A drone's eight-sided battery box has four short slanting walls; 400 a year are needed, and one design should serve left and right.

- The wall fills a side 74.7 mm long between two inside corners, from a floor to a deck 107 mm above it.
- Floor and deck are 2.5 mm thick. Each has a slot of 22.4 x 2.2 mm at the middle of the side.
- At one end it meets an end plate, 2 mm thick, at 20 degrees from square. That plate has an upright opening at least 3.2 mm wide and 17 mm high, centred 22.5 mm above the floor. It must steady the wall there.
- At the other end a long wall meets it, with no connection.
- It carries only its own weight and knocks from handling, beside live battery contacts, in damp air.

With so little load, the wall should hold itself without screws. I rout it from 2 mm phenolic laminate, which does not conduct and stands damp.

The plate is 73.1 mm long, 1.6 mm less than its side, so it does not jam in the slanting corners. A tab 20 mm long and 2.5 mm high at the top and another at the bottom are trapped by deck and floor. A third tab, 16 mm high, stands out 2.8 mm at one end and enters the end plate. At 20 degrees a 2 mm tab takes up 2 / cos 20° + 2 x tan 20° = 2.9 mm of the 3.2 mm opening.

Round reliefs at every tab's root let the edges seat fully. The plate is flat and has no front or back, so turning it over gives the other hand.

The model, in build123d:

```python
"""Corner panel, drawn lying flat: x runs along the wall from its middle, y up from the top of the box's floor."""

import math
from functools import cache
from build123d import *

ARM_Z = 535  # the drone's arm axes above the ground
LEAD_IN = 0.5
PLATE_T = 2.5
DECK_GAP = 44
LOWER_TOP = ARM_Z - DECK_GAP / 2
LOWER_Z = LOWER_TOP - PLATE_T
FLOOR_Z, PANEL_T = 401, 2
FLOOR_TOP = FLOOR_Z + PLATE_T
BOX_H = LOWER_Z - FLOOR_TOP
BOX_SIDE, BOX_END = (102, 150), (76, 220)  # inside corners
CORNER_PANEL_L = math.dist(BOX_SIDE, BOX_END) - 1.6
TAB_L = 20
TAB_RELIEF_R = 1.5
END_TAB = (16, 2.8)
END_TAB_Z = 426


def panel_outline(length, upper, lower):
    """A wall of the box, with tabs (x, length) that are trapped in the deck and the floor; each has a relief at its root for the cutter."""
    with BuildSketch() as panel:
        Rectangle(length, BOX_H, align=(Align.CENTER, Align.MIN))
        for tabs, y in ((upper, BOX_H), (lower, 0)):
            for x, tab in tabs:
                with Locations((x, y)):
                    RectangleRounded(tab, 2 * PLATE_T, LEAD_IN)
                    with GridLocations(tab + 2 * TAB_RELIEF_R, 0, 2, 1):
                        Circle(TAB_RELIEF_R, mode=Mode.SUBTRACT)
    return panel.sketch


@cache
def make_corner_panel():
    with BuildPart() as panel:
        with BuildSketch():
            add(panel_outline(CORNER_PANEL_L, [(0, TAB_L)], [(0, TAB_L)]))
            with Locations((CORNER_PANEL_L / 2, END_TAB_Z - FLOOR_TOP)):
                RectangleRounded(2 * END_TAB[1], END_TAB[0], LEAD_IN)
                with GridLocations(0, END_TAB[0] + 2 * TAB_RELIEF_R, 1, 2):
                    Circle(TAB_RELIEF_R, mode=Mode.SUBTRACT)
        extrude(amount=PANEL_T)
    return panel.part


result = make_corner_panel()
```
